- A small DC motor drives a toy car's axle through this gear. 20,000 are needed a year.
- Shaft: plain steel, 2 mm, standing 8 mm out of the motor's face, which is the datum. A bush round it is 1.2 mm high.
- Mating gear: 50 teeth, module 0.5, 20°, profile shift -0.25, teeth thinned by 0.16 mm. Its face is 2 mm wide, centred 6.5 mm from the datum, and floats 0.5 mm either way.
- Centres: 15 mm, give or take 0.2. Ratio 5:1.
- Duty: 3,500 rpm, both ways, 20 hours, dry rooms. Torque 2.1 mN m stalled, up to 4 on sudden reversal.
- Beyond it, a wall stands 17 mm from the datum.
- We press it on in the workshop; it must stay on without glue. Moulds must open straight.

Ten teeth follow from the ratio. So small a gear has weak roots, so I shift its profile out by 0.25, to match the mating gear.

Between tooth root and shaft there is only 0.9 mm of wall, always under tension from the press fit. Nylon gives there, where a harder plastic may split. At this volume it is moulded.

The bore is blind and 4.5 mm deep. The shaft stops on its floor, which sets the position without a gauge, and the closed end takes a central gate that leaves no weld line.

A 2.05 mm guide leads to a 1.95 mm land, 3 mm long. Pressing takes about 60 N, so the grip when new, at nominal size, is 60 N x 1 mm = 60 mN m, against 4 needed.

The teeth are 7 mm long. They reach 2 mm and 3 mm past the mating gear, more than its 0.5 mm of float.

The part in build123d (millimetres):

```python
"""Pinion. Its open end lies on z = 0, 3.5 mm from the motor's face, and z points away from the motor."""

import math
from build123d import *

LEAD_IN, GUIDE_BORE = 0.3, 2.05
PINION_LAND = (1.95, 3)  # the maker presses the damp-conditioned pinion home, with 60 N, and supplies it on the motor
MODULE, PRESSURE_ANGLE = 0.5, 20
PINION_TEETH = 10
SHIFT, DEDENDUM, TOOTH_ROOT_R = 0.25, 1.5, 0.15  # the pinion is shifted out, the gear in
PINION_THINNING = 0.04
PINION_W = 7
PINION_SEAT = 4.5


def outline(points):
    """A polygon through the points, where they lie and in either sense."""
    area = sum(a[0] * b[1] - b[0] * a[1] for a, b in zip(points, points[1:] + points[:1]))
    return Face(Wire.make_polygon(points if area > 0 else points[::-1]))


def pressed_bore(length, land):
    """What is cut from a hub that stands on z = 0, where the shaft goes in: lead-in, guide and tight land."""
    guide, tight, step = GUIDE_BORE / 2, land[0] / 2, length - land[1]
    with BuildPart() as bore:
        with BuildSketch(Plane.XZ):
            add(outline([(0, 0), (guide + LEAD_IN, 0), (guide, LEAD_IN), (guide, step - LEAD_IN), (tight, step), (tight, length), (0, length)]))
        revolve(axis=Axis.Z)
    return bore.part


def spur_outline(teeth, shift, thinning):
    """The face of an involute spur gear with one tooth on +x."""
    alpha, pitch = math.radians(PRESSURE_ANGLE), MODULE * teeth / 2
    base, tip, root = pitch * math.cos(alpha), pitch + MODULE * (1 + shift), pitch - MODULE * (DEDENDUM - shift)
    thickness = MODULE * (math.pi / 2 + 2 * shift * math.tan(alpha)) - thinning
    involute = lambda a: math.tan(a) - a
    half = lambda r: thickness / (2 * pitch) + involute(alpha) - involute(math.acos(min(base / r, 1)))
    polar = lambda r, a: (r * math.cos(a), r * math.sin(a))
    foot, step, edges = base if base > root + 2 * TOOTH_ROOT_R else root, 2 * math.pi / teeth, []
    for middle in (k * step for k in range(teeth)):
        for side in (-1, 1):
            flank = [polar(r, middle + side * half(r)) for r in (foot, (foot + tip) / 2, tip)]
            edges.append(Edge.make_three_point_arc(*flank))
            if foot > root:
                edges.append(Edge.make_line(polar(root, middle + side * half(root)), flank[0]))
        edges.append(Edge.make_three_point_arc(*(polar(tip, middle + side * half(tip)) for side in (-1, 0, 1))))
        edges.append(Edge.make_three_point_arc(*(polar(root, middle + a) for a in (half(root), step / 2, step - half(root)))))
    face = Face(Wire(edges))
    return face.fillet_2d(TOOTH_ROOT_R, face.vertices().filter_by(lambda v: math.isclose(math.hypot(v.X, v.Y), root)))


with BuildPart() as pinion:
    with BuildSketch():
        add(spur_outline(PINION_TEETH, SHIFT, PINION_THINNING))
    extrude(amount=PINION_W)
    add(pressed_bore(PINION_SEAT, PINION_LAND), mode=Mode.SUBTRACT)

result = pinion.part
```
